Needed: the moving head of a microscope camera adapter, 1,500 a year. It holds lens and camera and screws up and down in a tube to focus. Zero is the underside of its rim, as set.

- Tube: 47 mm across, top at −0.5; M40 x 0.75 thread from −7.5 to −0.5; 38 mm guide bore from −23.5 to −9.
- Travel: 0.5 down, 2.5 up, then a stop.
- Lock screw: radial at −15.5, 2 mm dog, tip 17.5 mm from the axis, 650 N. It must not mark a fitted face.
- Lens: 25.4 mm across, 6.8 thick, top at +2.33; upper radius 160.8, lower 77.6. An SM1 ring (26.29 x 0.635) presses from below at 23.3 mm diameter.
- Camera: C-mount, 25.4 x 0.794, male part 4 mm at most, seat at +7.2; 10 N, and 2 N m when it is unscrewed.
- Beam: 21 mm, no glare.
- Light, black, wiped with ethanol.

Lens, thread and guide must share one axis, so I turn pilot, focusing thread and lens seat in one chucking, from 6061-T6 bar. The piece is then held by its pilot for the shoulder and nose, and anodised black.

The pilot is 37.91 mm, 0.09 under its guide, in two lands. Between them a 35 mm waist takes the lock screw, so its mark touches no fit, and its push lays both lands on the guide. The waist's lower wall, at −19, meets the dog after 2.5 mm of rise and is the upper stop. The wall there is 3 mm.

The lens has 0.06 mm play in a 25.46 mm seat. It rests on a shallow cone tangent to the glass at 23.3 mm, straight above the ring's contact, so it is squeezed and not bent.

The nose is 3.9 mm long, with a relief behind its thread so the camera reaches the shoulder. Its 21.8 mm bore passes the beam and has 16 vee grooves against glare.

The model, in CadQuery:

```python
"""Cap."""

from math import sqrt
import cadquery as cq

EDGE = 0.2  # edge break
LEAD_IN = 0.5  # chamfer at the start of a thread or a fit
RELIEF_W, RELIEF_OVER = 1.5, 0.4  # thread reliefs: width, and diameter over an inside thread
GROOVE_PITCH, GROOVE_DEPTH = 0.5, 0.2  # 90 degree vees against stray light
PORT_IMAGE = 95  # the microscope's image lies this far above the port's face
SEAM, RISE = 0.5, 2.5  # from its set place the cap goes down by the seam, and up by the rise
CAP_THREAD = 40
DOG_D = 2
BODY_D, BARREL_H = 47, 65.8
SPIGOT_H = 8
BODY_H = SPIGOT_H + BARREL_H
LOCK_Z = BODY_H - 15
CAP_Z = BODY_H + SEAM
CAP_RIM_H, CAP_H, SHOULDER_D, CAP_EDGE = 2.5, 7.2, 31.5, 0.1
C_THREAD = 25.4
NOSE_H = 3.9
FLANGE_FOCUS = 17.526
NOSE_RELIEF_D, NOSE_RELIEF_W, NOSE_BORE, NOSE_GROOVES = 24.2, 1.2, 21.8, 16
NOSE_BLEND = 0.2  # between the nose and the shoulder
NOSE_TOP = CAP_H + NOSE_H
PLUG_H, PLUG_THREAD_H, PLUG_RELIEF_D, PILOT_D = 22, 6.5, 38.8, 37.91
WAIST_D, WAIST_W = 35, 5.5  # the lock screw bears here, so it marks no face that fits
WAIST_Z = LOCK_Z - DOG_D / 2 - RISE - CAP_Z  # the waist's lower wall stops the cap on the dog point
HOLLOW_D, HOLLOW_Z = 29, -7
FOCAL = 125
LENS_T = 6.8
FLINT_R = 160.8
FRONT_PLANE, REAR_PLANE = 1.3, 3  # the principal planes lie this far inside the vertices
SEAT_D, SEAT_Z, CONTACT_D = 25.46, -1.3, 23.3  # ledge and ring touch the glass at one diameter
RING_THREAD = 26.29
RING_THREAD_Z = SEAT_Z - RELIEF_W


def sag(radius, d):
    """Height of a lens face over its circle of diameter d."""
    return radius - sqrt(radius**2 - (d / 2) ** 2)


SENSOR_Z = CAP_Z + CAP_H + FLANGE_FOCUS
SHORTER = SPIGOT_H + PORT_IMAGE - SENSOR_Z + LENS_T - FRONT_PLANE - REAR_PLANE
TO_SENSOR = (sqrt(SHORTER**2 + 4 * SHORTER * FOCAL) - SHORTER) / 2  # the ratio is 1 - TO_SENSOR / FOCAL = 0.80
LENS_Z = SENSOR_Z - TO_SENSOR + REAR_PLANE - LENS_T


def ledge(d):
    """Height in the cap, at diameter d, of the shallow cone that is tangent to the lens's upper face."""
    return LENS_Z + LENS_T - CAP_Z - sag(FLINT_R, CONTACT_D) + (CONTACT_D - d) * CONTACT_D / (4 * FLINT_R)


def turned(*places):
    """A round solid on the Z axis, its outline running up through each (diameter, height)."""
    outline = [(d / 2, z) for d, z in places]
    points = [(0, places[0][1]), *outline, (0, places[-1][1])]
    return cq.Workplane("XZ").polyline(points).close().revolve(360, (0, 0), (0, 1))


def vees(d, mouth, way, count):
    """The stray-light grooves that run up (way 1) or down (-1) a bore from its mouth."""
    return (
        cq.Workplane("XZ")
        .pushPoints([(d / 2, mouth + way * (k + 1) * GROOVE_PITCH) for k in range(count)])
        .polygon(4, 2 * GROOVE_DEPTH)
        .revolve(360, (0, 0), (0, 1))
    )


def rims(piece, *places):
    """The circular edges at each (diameter, height)."""
    return piece.edges("%CIRCLE").filter(
        lambda edge: any(abs(2 * edge.radius() - d) + abs(edge.Center().z - z) < 0.001 for d, z in places)
    )


cap = turned(
    # Plug: a pilot with a land each side of its waist, and the focusing thread
    (PILOT_D, -PLUG_H),
    (PILOT_D, WAIST_Z),
    (WAIST_D, WAIST_Z),
    (WAIST_D, WAIST_Z + WAIST_W),
    (PILOT_D, WAIST_Z + WAIST_W),
    (PILOT_D, -PLUG_THREAD_H),
    (CAP_THREAD, -PLUG_THREAD_H),
    (CAP_THREAD, -RELIEF_W),
    (PLUG_RELIEF_D, -RELIEF_W),
    (PLUG_RELIEF_D, 0),
    # Rim, cone up to the camera's shoulder, and nose
    (BODY_D, 0),
    (BODY_D, CAP_RIM_H),
    (SHOULDER_D, CAP_H),
    (NOSE_RELIEF_D, CAP_H),
    (NOSE_RELIEF_D, CAP_H + NOSE_RELIEF_W),
    (C_THREAD, CAP_H + NOSE_RELIEF_W),  # the cut thread is drawn plain
    (C_THREAD, NOSE_TOP),
)
cap = cap.cut(
    turned(
        # Hollow, SM1 thread with its relief, lens seat and ledge
        (HOLLOW_D, -PLUG_H),
        (HOLLOW_D, HOLLOW_Z),
        (RING_THREAD, HOLLOW_Z),
        (RING_THREAD, RING_THREAD_Z),
        (RING_THREAD + RELIEF_OVER, RING_THREAD_Z),
        (RING_THREAD + RELIEF_OVER, SEAT_Z),
        (SEAT_D, SEAT_Z),
        (SEAT_D, ledge(SEAT_D)),
        (NOSE_BORE, ledge(NOSE_BORE)),
        (NOSE_BORE, NOSE_TOP),
    )
)
# Grooved bore of the nose
cap = cap.cut(vees(NOSE_BORE, NOSE_TOP, -1, NOSE_GROOVES))

cap = rims(
    cap, (PILOT_D, -PLUG_H), (CAP_THREAD, -PLUG_THREAD_H), (SEAT_D, SEAT_Z), (C_THREAD, NOSE_TOP)
).chamfer(LEAD_IN)
cap = rims(cap, (HOLLOW_D, -PLUG_H)).chamfer(EDGE)
cap = rims(cap, (BODY_D, 0)).chamfer(CAP_EDGE)
cap = rims(cap, (NOSE_RELIEF_D, CAP_H)).fillet(NOSE_BLEND)

result = cap
```
